- Keeps grit and coolant out of a surface grinder's cross ways. The saddle's vees slide in two 90° grooves in the base and run out over both ends; one part sits at each groove end.
- Datum: the groove's apex at the base's flat end face. The flanks rise at 45° to the base's top, 27 mm above the apex. A relief at the root is 6 mm wide and reaches from 3 mm below the apex to 3 mm above it.
- The vee's PTFE running faces lie in line with the flanks, from 6 to 34 mm up each flank.
- Room: the saddle's underside passes 33 mm above the apex; the base's side is 45 mm from it.
- The saddle moves at up to 990 mm/min, two shifts a day, in water-based coolant, way oil and grit.
- 800 a year.

The part has to wipe a soft PTFE face each time the vee comes back into its groove. I use acetal, because a steel edge would score the PTFE, and acetal hardly swells in coolant. It is a flat shape 4 mm thick, so a laser cuts it without a tool.

The two wiping edges run at 45°, in line with the groove's flanks, from 3 to 27 mm above the apex. That covers the whole width of the PTFE. Between them the plate ends flat, 3 mm above the apex, and so closes the end of the root relief.

Two M5 button screws hold it, 24 mm to each side and 11 mm up. Their axes are (24 - 11)/√2 = 9.2 mm from the flank, which leaves 6.7 mm of iron between thread and way. The 5.5 mm holes let the plate be pushed up against the vee before the screws are tightened. Its top is level with the base, 6 mm under the saddle.

The model, in build123d:

```python
"""Way scraper. Wipes a slide's vee where it runs out over the end of a way of this depth."""

import math
from typing import NamedTuple
from build123d import *

X, Y, Z = Vector(1, 0, 0), Vector(0, 1, 0), Vector(0, 0, 1)
ADD, CUT = Mode.ADD, Mode.SUBTRACT
LOW = (Align.CENTER, Align.CENTER, Align.MIN)
SECTION = {"X": Plane.YZ, "Y": Plane.XZ, "Z": Plane.XY}  # outlines are (y, z), (x, z) and (x, y)
WAYS = {"X": X, "Y": Y, "Z": Z}
CLEARANCE = {3: 3.4, 4: 4.5, 5: 5.5, 6: 6.6, 8: 9, 10: 11, 12: 13.5, 16: 17.5, 20: 22}  # ISO 273 medium
COUNTERBORE = {3: 6.5, 4: 8, 5: 10, 6: 11, 8: 15, 10: 18, 12: 20, 20: 33}  # DIN 974


def axial(at, way):
    """The place of a round piece: its z along way, its x along X (along Y if it lies along X)."""
    return Location(Plane(at, x_dir=Y if abs(way.X) > 0.5 else X, z_dir=way))


def both(size):
    return -size, size


def grid(xs, ys, zs):
    return [(x, y, z) for x in xs for y in ys for z in zs]


class Screws(NamedTuple):
    """A pattern of like screws: the heads bear at seats in frame, the shanks point along way and pass through grip."""

    standard: str
    d: int
    length: int
    grip: float
    way: Vector
    seats: list
    frame: Location = Location()

    @property
    def places(self):
        return [self.frame * axial(seat, -self.way) for seat in self.seats]


FLOOR = Location()
BASE_DEPTH = 900
BASE_Z = (40, 722)
CROSS_WAY_X, CROSS_WAY_APEX = 355, 695
SCRAPER_PLACES = [Pos(x, y, CROSS_WAY_APEX) * Rot(0, 0, turn) for y, turn in ((BASE_DEPTH, 0), (0, 180)) for x in both(CROSS_WAY_X)]
SCRAPER_T, SCRAPER_RIM = 4, 9
SCRAPER_SCREWS = [Screws("ISO7380", 5, 10, SCRAPER_T, -Y, grid(both(24), [SCRAPER_T], [11]), place) for place in SCRAPER_PLACES]


def outline(corners):
    """The face inside corners (u, v) or (u, v, radius)."""
    points, ends, edges = [Vector(*c[:2]) for c in corners], [], []
    for k, (point, corner) in enumerate(zip(points, corners)):
        r = corner[2] if len(corner) > 2 else 0
        back, ahead = (points[k - 1] - point).normalized(), (points[(k + 1) % len(points)] - point).normalized()
        half = math.radians(back.get_angle(ahead)) / 2
        ends.append([point + way * (r / math.tan(half)) for way in (back, ahead)])
        if r:
            edges.append(Edge.make_three_point_arc(ends[k][0], point + (back + ahead).normalized() * (r / math.sin(half) - r), ends[k][1]))
    edges += [Edge.make_line(ends[k - 1][1], ends[k][0]) for k in range(len(ends)) if (ends[k - 1][1] - ends[k][0]).length > 1e-6]
    return Face(Wire.combine(edges)[0])


def prisms(axis, outlines, span, mode=ADD, place=FLOOR):
    """Outlines extruded along an axis over span."""
    way = WAYS[axis]
    faces = [place * Pos(way * min(span)) * SECTION[axis].location * outline(corners) for corners in outlines]
    extrude(faces, amount=abs(span[1] - span[0]), dir=(place * Pos(way)).position - place.position, mode=mode)


def prism(axis, corners, span, mode=ADD, place=FLOOR):
    prisms(axis, [corners], span, mode, place)


def symmetric(half):
    """The corners of an outline from those of its right half."""
    return [*half, *[(-u, *rest) for u, *rest in half[::-1]]]


def screw_holes(screws, piece, d, start, end):
    home = (screws.frame if piece is None else piece).inverse()
    with Locations(*[home * place * Pos(0, 0, -end) for place in screws.places]):
        Cylinder(d / 2, end - start, align=LOW, mode=CUT)


def clear(screws, piece=None, sunk=0):
    """Clearance holes for screws in the piece that stands at piece (the screws' own frame if left out), counterbored by sunk."""
    screw_holes(screws, piece, CLEARANCE[screws.d], 0, screws.grip)
    if sunk:
        screw_holes(screws, piece, COUNTERBORE[screws.d], -sunk, 0)


depth = BASE_Z[1] - CROSS_WAY_APEX

with BuildPart() as scraper:
    prism("Y", symmetric([(3, 3), (depth, depth), (depth + SCRAPER_RIM, depth, 2), (depth + SCRAPER_RIM, 8, 6), (14, -6, 10)]), (0, SCRAPER_T))
    clear(SCRAPER_SCREWS[0])

result = scraper.part
```
